Design the lid that closes a clear polystyrene culture tray for good, liquid-tight, and carries the next flask in a stack with at most 0.5 mm of sideways play. From the plane on which the flask stands upright (x = 0), the tray's rim runs from x = 0.8 to 79 mm, 49.5 wide up to x = 57.5 and then narrowing to 22, with corner radii of 3.5, 4 and 3 and a weld ridge 0.65 wide and 0.5 high along the middle of its 1.2 mm wall; two feet on the tray, at y = ±14.5, also reach x = 0. The flask above rests on a bead 0.6 high with inner faces at y = ±23.2, x = 2.3 and x = 56.4, and on two hooks 14 mm apart with inner faces at x = 77.5; 5 million lids a year, gamma sterilised.

Since the lid must be seen through and welded to polystyrene, it is medical polystyrene too, a flat 1.5 mm plate injection moulded with a straight pull.

- **Edge:** it stands 0.8 mm proud of the side and rear walls, which brings the rear edge to x = 0, in line with the tray's feet. At the front 0.3 mm is enough.
- **Weld:** a groove as wide as the ridge and 0.25 mm deep. The ridge has about 1.2 times its section, so the melt fills it and closes the lands beside it.
- **Location:** three tabs hang down 1.8 mm, just outside the rear and side walls, with 0.1 mm of play and a lead-in.
- **Stacking:** ribs 0.4 mm high stand 0.2 mm inside the bead and hooks. They are lower than the bead, so the flask above rests on the plate and not on the ribs. The four long ribs stop short of the corners. The flask above can slide 0.2 mm each way, 0.4 mm in all, which is within the 0.5 mm allowed. With a gap of 0.3 mm it could slide 0.6 mm, which is 0.1 mm too much.

CAD program (CadQuery, mm):

```python
"""Top plate. Its underside lies at z = 0. Its ribs stand inside the bead and hooks of a flask stacked on it."""

from math import atan2, pi, radians, tan
import cadquery as cq

WIDTH, FRONT_WIDTH = 49.5, 22  # at the rim
SHOULDER_X, LENGTH = 57.5, 79
REAR_R, SHOULDER_R, FRONT_R = 3.5, 4, 3
RIM_Z, EDGE_R = 24.5, 0.4
WALL = 1.2
DRAFT = 1
BEAD_W = 1.1
GATE_X = 68.5
PIP_D = 2
BUSH_D, WITNESS = 11.5, 0.05  # the round mark about the gate, and the step that a joint in the mould leaves
RIDGE_W = 0.65
GROOVE_H, GROOVE_FLANK = 0.25, 10  # as wide as the ridge, which it centres
PLATE_T = 1.5
PROUD, PROUD_FRONT = 0.8, 0.3  # beyond the walls
TAB_L, TAB_H, TAB_R, TAB_ANGLE, SIDE_TAB_X = 25, 1.8, 2, 45, 30
TAB_PLAY, TAB_LEAD = 0.1, 0.2  # at the root, and the lead-in toward the tip
RIB_H, RIB_W, RIB_FLANK, RIB_CORNER, STACK_PLAY = 0.4, 1.4, 20, 5, 0.2  # the play is on each side
SHORT_RIB_Y, SHORT_RIB_L = 5.5, 7
SLOPE = tan(radians(DRAFT))
LEAN = RIM_Z * SLOPE  # what each wall loses between rim and shelf


def outline(grow=0, length=LENGTH):
    """The rim's outline, grown all round."""
    turn = atan2((WIDTH - FRONT_WIDTH) / 2, length - SHOULDER_X)  # at the shoulder
    side = [
        (PROUD - grow, WIDTH / 2 + grow),
        (SHOULDER_X + grow * tan(turn / 2), WIDTH / 2 + grow),
        (length + grow, FRONT_WIDTH / 2 + grow * tan((pi / 2 - turn) / 2)),
    ]
    points = [(x, -y) for x, y in side] + side[::-1]
    return (
        cq.Sketch()
        .polygon(points + points[:1])
        .vertices(">>X[1]")
        .fillet(SHOULDER_R + grow)
        .reset()
        .vertices("<X")
        .fillet(REAR_R + grow)
        .reset()
        .vertices(">X")
        .fillet(FRONT_R + grow)
        .reset()
    )


def rim_line(grow):
    """The line of the plate's weld, in the middle of the rim."""
    return outline(grow - WALL / 2)


def weld_ring(line, height, flank):
    """A weld's ridge or groove, which rises from z = 0 along a closed line."""
    inner = cq.Workplane("XY").placeSketch(line(-RIDGE_W / 2)).extrude(height, taper=-flank)
    return cq.Workplane("XY").placeSketch(line(RIDGE_W / 2)).extrude(height, taper=flank).cut(inner)


inset = BEAD_W + STACK_PLAY + RIB_W / 2
rear, front, across = PROUD + LEAN + inset, SHOULDER_X - inset, WIDTH - 2 * (LEAN + inset)

# hangs under the plate's edge at x = 0, drafted outside and with a lead-in inside
tab_tip = TAB_L / 2 - TAB_H / tan(radians(TAB_ANGLE))
tab_section = (
    cq.Workplane("XZ")
    .polyline([(0, 0), (TAB_H * SLOPE, -TAB_H), (PROUD - TAB_PLAY - TAB_LEAD, -TAB_H), (PROUD - TAB_PLAY, 0)])
    .close()
    .extrude(TAB_L, both=True)
)
tab = (
    cq.Workplane("YZ")
    .polyline([(-TAB_L / 2, 0), (-tab_tip, -TAB_H), (tab_tip, -TAB_H), (TAB_L / 2, 0)])
    .close()
    .extrude(PROUD)
    .edges("|X and <Z")
    .fillet(TAB_R)
    .intersect(tab_section)
)

# stacking ribs, open at the corners
ribs = (
    cq.Workplane("XY", origin=(0, 0, PLATE_T))
    .pushPoints([((rear + front) / 2, -across / 2), ((rear + front) / 2, across / 2)])
    .slot2D(front - rear - 2 * RIB_CORNER, RIB_W)
    .pushPoints([(rear, 0), (front, 0)])
    .slot2D(across - 2 * RIB_CORNER, RIB_W, 90)
    .pushPoints([(LENGTH - LEAN - inset, y) for y in (-SHORT_RIB_Y, SHORT_RIB_Y)])
    .slot2D(SHORT_RIB_L, RIB_W, 90)
    .extrude(RIB_H, taper=RIB_FLANK)
)

plate = (
    cq.Workplane("XY")
    .placeSketch(outline(PROUD, LENGTH + PROUD_FRONT - PROUD))
    .extrude(PLATE_T, taper=DRAFT)
    .faces(">Z")
    .edges()
    .fillet(EDGE_R)
    .cut(weld_ring(rim_line, GROOVE_H, GROOVE_FLANK))
    .union(ribs)
)

# locating tabs, outside the rear and side walls
plate = plate.union(tab)
for y in (-1, 1):
    side_tab = tab.rotate((0, 0, 0), (0, 0, 1), -90 * y).translate((SIDE_TAB_X, y * (WIDTH / 2 + PROUD), 0))
    plate = plate.union(side_tab)

# gate mark
gate = (GATE_X, 0, PLATE_T)
plate = plate.cut(cq.Workplane("XY", origin=gate).cylinder(2 * WITNESS, BUSH_D / 2))
plate = plate.union(cq.Workplane("XY", origin=gate).cylinder(2 * RIB_H, PIP_D / 2))

result = plate
```
